Design the front half of a toy robot's head, which frames the face and ties the head to the body. From the mid-plane (x), axle (y, rear positive) and floor (z): it meets the rear shell at y 2.5, where the head is 88 mm wide and spans z 65.3 to 129.2; above z 115 the seam steps forward to y -13. Rear bosses 4.5 mm across end at y 17, at x ±12.5, z 77.8 and x ±32.5, z 114, for 2.2 × 8 screws driven from the front. The body's neck, 57.6 mm wide, enters from below, with lugs 4.4 mm thick about y 0 and 8 mm holes at the lower screw positions. A face window 81.8 × 57.8 mm snaps in by hooks at x ±40, z 97.5, over a 0.8 mm mask. Oval ears, 29.6 × 27 mm, are trapped at the seam at z 93.2. Loads are a 90 N lift, a 70 N push on the face and a 0.9 m drop. 200,000 a year.

The lift decides the structure. Two tubular posts run back from the face through the body's lugs, so the head cannot come off while its screws hold. Each takes 45 N, 16.6 mm from the webs that tie it to the floor: 747 N mm on a tube of about 8.1 / 5.7 mm, or 19 MPa in ABS.

The same tubes are 5 mm wells for the screw heads, so no screw shows once the window is in. Two more sit near the top corners.

A 1.5 mm bulkhead at y -22.5 backs the mask and window against the push, and its opening leaves room for the lamps. The bezel stands forward to y -28 and takes a fall on the face.

The shell is injection moulded along y. Its wall thins from 2.8 mm at the bulkhead to about 1.9 mm at the seam, and its inside widens by 0.6° toward the seam, so the core draws. An inner tongue 1.5 mm long locates the rear shell.

CAD program (CadQuery, mm):

```python
"""Front head shell."""

import math
import cadquery as cq

DRAFT = 0.6                                    # degrees, on bosses and ribs
SLOPE = math.tan(math.radians(DRAFT))
CLEAR_D = 2.4
BOSS_D = 4.5
WELL_D, WELL_WALL, WELL_FLOOR = 5, 1.2, 1.6    # sunk seats for screw heads
SPIGOT = 0.8                                   # a boss enters its mate by this much
SIDES = (1, -1)                                # the robot's left, and its right
HEAD_RING = [(0.26, -1), (0.72, -0.96), (0.92, -0.8), (1.005, -0.36), (1, 0.18), (0.925, 0.8), (0.75, 0.955), (0.28, 1)]
HEAD_ROWS = [                                  # y, half width, bottom, top
    (-24, 44.6, 64.8, 130), (2, 44, 65.3, 129.2), (21, 43, 65.8, 127.4), (31, 42.2, 66.2, 125.2), (41, 39.8, 67.4, 120.7),
    (47.5, 35.5, 70, 114.5), (51.5, 28.5, 74.5, 107), (54, 18, 81, 100), (55.1, 6, 87.5, 93.5)]
FRONT_WALL = (2.8, 2.5)                        # the front shell's inside, from the brow's outline, at the bulkhead and behind the seam
BROW_Y, FACE_Y = HEAD_ROWS[0][0], -28          # widest line and front of the bezel
BEZEL_OUT = [(FACE_Y, 1.9), (-27.6, 1.1), (-26.3, 0.4), (BROW_Y, 0)]     # y, inset
BEZEL_IN = [(FACE_Y - 1, 2.3), (FACE_Y, 2.9), (-27.3, 3.3), (-22.5, 3.5)]
BULKHEAD_Y, BULKHEAD_T = BEZEL_IN[-1][0], 1.5
BULKHEAD_LEDGE, BULKHEAD_TAB, WINDOW_X = 7.4, 5.6, 34.2      # its rim, its tabs round the wells and its window's half width
SEAM_Y, CROWN_SEAM_Y, SEAM_STEP_Z, SEAM_RISE, SEAM_R = 2.5, -13, 115, 2.5, 2.5
LIP, HEAD_LIP = 1.5, 1                         # length of the inner tongue, and thickness of the rear shell's lip outside it
HEAD_SCREWS = [(s * x, z) for s in SIDES for x, z in ((12.5, 77.8), (32.5, 114))]     # x, z
HEAD_JOINT_Y = 17                              # where wells and posts meet
HOOK_X = 40
HOOK_W = 10
HOOK_T = 1.1
HOOK_BARB = 0.8
HOOK_Y = -17
EYE_Z = 97.5
EAR_Z = 93.2
EAR_RY = 14.8
EAR_RZ = 13.5
EAR_FLANGE_X = 38.2
EAR_FLANGE_T = 1.2
EAR_FLANGE = 1.6
EAR_RIB_Z = 10.6
BODY_X = 33.3
CHEST_ROWS = [
    (2.2, BODY_X, 33.1, 6.5, 28.5, 7, 22, 10.5, 12), (6, BODY_X, 33, 15, 28.5, 15.2, 22, 17.3, 18.3),
    (12, BODY_X, 32.9, 21.3, 28.5, 21.5, 22, 23, 23.7), (20, BODY_X, 32.8, 25.4, 28.5, 25.6, 22, 26.8, 27.5),
    (28, BODY_X, 32.8, 26.6, 28.5, 26.8, 22, 28, 28.6), (35, BODY_X, 32.8, 25.7, 28.5, 25.9, 22.5, 27.3, 28.1),
    (41, BODY_X, 32.8, 23.2, 28.5, 23.6, 23, 26, 27), (46, BODY_X, 32.9, 19.6, 28, 20.5, 24, 24.2, 25.5),
    (51, 33, 32.6, 13.5, 28, 16, 24.5, 22, 23.5), (56, 31.6, 31, 7, 28.3, 12.3, 24.5, 19.7, 21),
    (61, 29.9, 29.5, 6, 27.9, 10.7, 23.5, 17.2, 18.4), (65, 28.8, 28.5, 5, 27, 9.6, 22.6, 15.3, 16.5),
    (73, 27.6, 27.3, 4.5, 26, 8.5, 21.6, 13.4, 14.5)]
BACK_ROWS = [(*front[:2], *row) for front, row in zip(CHEST_ROWS, [
    (33.1, 6.5, 28.5, 8, 20, 11, 12), (33, 15, 28.5, 17.5, 20, 21, 22), (32.9, 21.5, 28.5, 24.5, 20, 28.5, 30),
    (32.8, 26, 28.8, 29.5, 20, 34.5, 36), (32.8, 27.8, 29, 32, 20, 37.5, 39.3), (32.8, 28.3, 29, 33, 20, 38.8, 40.6),
    (32.8, 28.3, 29, 33.3, 20, 39.4, 41.1), (32.8, 28, 29, 33.4, 20, 39.6, 41.3), (32.5, 27.6, 28.7, 33.5, 20, 39.8, 41.4),
    (31.1, 27, 28, 33.6, 20, 39.9, 41.5), (29.4, 26.6, 26.9, 33.7, 20, 40, 41.5), (28.3, 26.3, 26.1, 33.8, 19.6, 40, 41.5),
    (27.1, 25.6, 25, 33.6, 19, 39.8, 41.3)])]
NECK_ROW = -2                                  # the row at which the body enters the head
DECK_Z = 71.5


def rod(start, end, d, d_end=None):
    """A cylinder or cone between two points."""
    start, end = cq.Vector(*start), cq.Vector(*end)
    way, length = end - start, (end - start).Length
    if d_end is None:
        return cq.Workplane(obj=cq.Solid.makeCylinder(d / 2, length, start, way))
    return cq.Workplane(obj=cq.Solid.makeCone(d / 2, d_end / 2, length, start, way))


def post(tip, root, d):
    """A boss of diameter d at its tip, drafted to its root."""
    return rod(tip, root, d, d + 2 * SLOPE * (cq.Vector(*root) - cq.Vector(*tip)).Length)


def rib(xs, ys, zs):
    """A box that holds its size at the first y, drafted to the second."""
    width, height, more = abs(xs[1] - xs[0]), abs(zs[1] - zs[0]), 2 * SLOPE * abs(ys[1] - ys[0])
    return (
        cq.Workplane("XZ", origin=(sum(xs) / 2, ys[0], sum(zs) / 2))
        .rect(width, height)
        .workplane(offset=ys[0] - ys[1])
        .rect(width + more, height + more)
        .loft(ruled=True)
    )


def belt(circles, y, more=0.0):
    """The taut outline round circles (x, z, radius), given anticlockwise."""
    circles = [(x, z, r + more) for x, z, r in circles]
    normals = []
    for (x0, z0, r0), (x1, z1, r1) in zip(circles, circles[1:] + circles[:1]):
        normals.append(math.atan2(z1 - z0, x1 - x0) - math.acos((r0 - r1) / math.hypot(x1 - x0, z1 - z0)))

    def on(circle, angle):
        x, z, r = circle
        return cq.Vector(x + r * math.cos(angle), y, z + r * math.sin(angle))

    edges = []
    for k, circle in enumerate(circles):
        start, sweep = normals[k - 1], (normals[k] - normals[k - 1]) % math.tau
        edges.append(cq.Edge.makeThreePointArc(*(on(circle, start + sweep * f) for f in (0, 0.5, 1))))
        edges.append(cq.Edge.makeLine(on(circle, normals[k]), on(circles[(k + 1) % len(circles)], normals[k])))
    return cq.Wire.assembleEdges(edges)


def front_pad(circles, tip, root):
    """That outline as a solid along y, true at the level tip and drafted to the level root."""
    ends = [belt(circles, tip), belt(circles, root, SLOPE * abs(root - tip))]
    return cq.Workplane(obj=cq.Solid.makeLoft(ends, True))


def eased(rows, count):
    """Rows at even steps, on curves that pass through the given ones and never overshoot them."""
    steps = [math.hypot(b[0] - a[0], max(abs(v - u) for u, v in zip(a[1:], b[1:]))) for a, b in zip(rows, rows[1:])]
    rates = [[(v - u) / h for u, v in zip(a, b)] for a, b, h in zip(rows, rows[1:], steps)]
    slopes = [rates[0], *([2 * p * q / (p + q) if p * q > 0 else 0 for p, q in zip(a, b)] for a, b in zip(rates, rates[1:])), rates[-1]]
    out = []
    for i in range(count):
        s, k = i * sum(steps) / (count - 1), 0
        while k < len(steps) - 1 and s > steps[k]:
            s, k = s - steps[k], k + 1
        t, h = s / steps[k], steps[k]
        out.append([(1 + 2 * t) * (1 - t) ** 2 * a + t * (1 - t) ** 2 * h * p + t * t * (3 - 2 * t) * b + t * t * (t - 1) * h * q
                    for a, b, p, q in zip(rows[k], rows[k + 1], slopes[k], slopes[k + 1])])
    return out


def sunk(net, depth):
    """Sections (level, anticlockwise corners) moved into their solid by depth, square to its skin."""
    out = []
    for k, (level, points) in enumerate(net):
        (h0, below), (h1, above) = net[max(k - 1, 0)], net[min(k + 1, len(net) - 1)]
        sides = [(b - a).normalized().cross(cq.Vector(0, 0, 1)) for a, b in zip(points, points[1:] + points[:1])]
        mitres = [(a + b) * (1 / (1 + a.dot(b))) for a, b in zip(sides[-1:] + sides, sides)]
        slopes = [m.normalized().dot(b - a) / (h1 - h0) for m, a, b in zip(mitres, below, above)]
        mean = sum(slopes) / len(slopes)
        lift = depth * mean / math.hypot(1, mean)
        out.append((level + lift, [p - m * (depth * math.hypot(1, s) - s * lift) for p, m, s in zip(points, mitres, slopes)]))
    return out


def curve(corners):
    """The smooth curve that a polygon guides."""
    corners = [cq.Vector(*p) for p in corners]
    spans = len(corners) - 3
    knots = [0] * 3 + [k / spans for k in range(spans + 1)] + [1] * 3
    points = [corners[0]]
    for k in range(1, spans):
        a, b, c = corners[k:k + 3]
        u0, u1, u, u2, u3 = knots[k + 1:k + 6]
        p = a + (b - a) * ((u - u0) / (u2 - u0))
        q = b + (c - b) * ((u - u1) / (u3 - u1))
        points.append(p + (q - p) * ((u - u1) / (u2 - u1)))
    points.append(corners[-1])
    tangents = [(corners[1] - corners[0]) * (3 * spans), (corners[-1] - corners[-2]) * (3 * spans)]
    return cq.Edge.makeSpline(points, tangents=tangents, parameters=knots[3:-3], scale=False)


def ring_corners(ring, half, bottom, top):
    return [cq.Vector(half * u, (bottom + top) / 2 + (top - bottom) / 2 * v) for u, v in ring + [(-u, v) for u, v in ring[::-1]]]


def ring_wire(y, corners):
    start = (corners[0] + corners[-1]) * 0.5
    return cq.Wire.assembleEdges([curve([(p.x, y, p.y) for p in (start, *corners, start)])])


def torso_corners(row):
    z, half, *pairs, middle = row
    right = [(half, -20), (half, 0), *zip(pairs[::2], pairs[1::2]), (0.4 * pairs[4], middle)]
    return z, [cq.Vector(*p) for p in right + [(-x, y) for x, y in right[::-1]]]


def torso_curve(z, corners, way):
    seam, edge, valley, corner, middle = corners[1:6]
    edge = cq.Vector(min(edge.x, seam.x - 0.2 - 0.008 * edge.y), edge.y)      # the sides keep their draft
    right = [seam, (seam + edge) * 0.5, seam + (edge - seam) * 0.9, edge, edge + (valley - edge) * 0.35, valley, corner, middle]
    return curve([(p.x, way * p.y, z) for p in right] + [(-p.x, way * p.y, z) for p in right[::-1]])


def head(depth=0.0):
    """A cushion-shaped body along y through its rows, its skin sunk by depth."""
    net = sunk([(y, ring_corners(HEAD_RING, *sizes)) for y, *sizes in eased(HEAD_ROWS, 14)], depth)
    return cq.Workplane(obj=cq.Solid.makeLoft([ring_wire(*section) for section in net]))


def face_outline(y, inset):
    _, half, bottom, top = HEAD_ROWS[0]
    return ring_wire(y, ring_corners(HEAD_RING, half - inset, bottom + inset, top - inset))


def face_loft(rows, ruled=False):
    return cq.Workplane(obj=cq.Solid.makeLoft([face_outline(*row) for row in rows], ruled))


def before_seam(more=0.0):
    """All that lies in front of the head's stepped seam."""
    step = [(SEAM_Y + more, SEAM_STEP_Z + more), (CROWN_SEAM_Y + more, SEAM_STEP_Z + SEAM_RISE + more)]
    return (
        cq.Workplane("YZ", origin=(-60, 0, 0))
        .polyline([(SEAM_Y + more, 55), *step, (CROWN_SEAM_Y + more, 140), (-50, 140), (-50, 55)])
        .close()
        .extrude(120)
        .edges("|X")
        .edges(cq.selectors.BoxSelector((-1, -40, 100), (1, 40, 130)))
        .fillet(SEAM_R)
    )


def neck_opening(more=0.25):
    """The opening under the head in which the top of the body stands."""
    halves = []
    for way, rows in ((-1, CHEST_ROWS), (1, BACK_ROWS)):
        _, *sizes = rows[NECK_ROW]
        halves.append(torso_curve(*torso_corners((60, *(size + more for size in sizes))), way))
    outline = cq.Face.makeFromWires(cq.Wire.assembleEdges(halves))
    return cq.Workplane(obj=cq.Solid.extrudeLinear(outline, cq.Vector(0, 0, DECK_Z + more - 60)))


def ear_place(side):
    """An ear's frame: z points outward, x to the rear."""
    return cq.Plane((0, SEAM_Y, EAR_Z), (0, 1, 0), (side, 0, 0))


def ear_oval(side, more, zs):
    return (
        cq.Workplane(ear_place(side))
        .workplane(offset=zs[0])
        .ellipse(EAR_RY + more, EAR_RZ + more)
        .extrude(zs[1] - zs[0])
    )


def ear_seats(more=0.12):
    flange = (EAR_FLANGE_X - more, EAR_FLANGE_X + EAR_FLANGE_T + more)
    return [ear_oval(side, more, (EAR_FLANGE_X, 52)).union(ear_oval(side, EAR_FLANGE + more, flange)) for side in SIDES]


def ear_ribs(root_y):
    """Ribs whose slots hold the ears' flanges."""
    return [rib((s * 35.2, s * 46), (SEAM_Y, root_y), (z - 0.75, z + 0.75)) for s in SIDES for z in (EAR_Z - EAR_RIB_Z, EAR_Z + EAR_RIB_Z)]


def hook_slots():
    """The hooks' ways through the bulkhead, each with a channel for the blade that frees it."""
    return [rib((s * (HOOK_X - HOOK_T - HOOK_BARB - 0.2), s * (HOOK_X + out)), (BROW_Y, HOOK_Y + 1), (EYE_Z - half, EYE_Z + half))
            for s in SIDES for out, half in ((0.03, HOOK_W / 2 + 0.2), (0.9, 1.2))]


def eye_window():
    """The opening in the bulkhead; tabs from its ledge carry the wells."""
    inner_y = BULKHEAD_Y + BULKHEAD_T
    window = face_loft([(BROW_Y, BULKHEAD_LEDGE + 0.05), (inner_y + 1, BULKHEAD_LEDGE)], True)
    window = window.intersect(rib((-WINDOW_X, WINDOW_X), (BROW_Y, 0), (60, 135)))
    for x, z in HEAD_SCREWS:
        root = (x, z - 20) if z < EYE_Z else (x + math.copysign(14, x), z + 14)
        window = window.cut(front_pad([(x, z, BULKHEAD_TAB), (*root, BULKHEAD_TAB + 3)], inner_y + 2, BROW_Y - 1))
    return window


def head_wells():
    return [post((x, HEAD_JOINT_Y - WELL_FLOOR, z), (x, BROW_Y, z), WELL_D) for x, z in HEAD_SCREWS]


def make_front_head():
    inner_y = BULKHEAD_Y + BULKHEAD_T

    room = face_loft(zip((inner_y, SEAM_Y + 5), FRONT_WALL), True)
    for ear_rib in ear_ribs(BROW_Y):
        room = room.cut(ear_rib)
    for x, z in HEAD_SCREWS[::2]:              # webs tie the wells that carry the body to the floor
        for dx in (-2.4, 2.4):
            room = room.cut(rib((x + dx - 0.6, x + dx + 0.6), (-16.6, BROW_Y), (60, z)))
    for s in SIDES:                            # catches for the faceplate's hooks
        room = room.cut(rib((s * (HOOK_X - 0.3), s * 46), (HOOK_Y, BROW_Y), (EYE_Z - 4, EYE_Z + 4)))

    shell = (
        head()
        .intersect(before_seam().union(before_seam(LIP).intersect(head(HEAD_LIP + 0.1))))
        .union(face_loft(BEZEL_OUT))
        .cut(face_loft(BEZEL_IN, True))
        .cut(room)
    )
    for opening in [neck_opening(), *ear_seats(), *hook_slots(), eye_window()]:
        shell = shell.cut(opening)
    for x, z in HEAD_SCREWS:
        shell = shell.union(post((x, HEAD_JOINT_Y + SPIGOT, z), (x, inner_y - 0.5, z), WELL_D + 2 * WELL_WALL))
    for well in head_wells():
        shell = shell.cut(well)
    for x, z in HEAD_SCREWS:
        shell = shell.cut(rod((x, HEAD_JOINT_Y, z), (x, HEAD_JOINT_Y + 1, z), BOSS_D + 0.15, BOSS_D + 0.45))
        shell = shell.cut(rod((x, 0, z), (x, HEAD_JOINT_Y + 1, z), CLEAR_D))
    return shell


result = make_front_head()
```
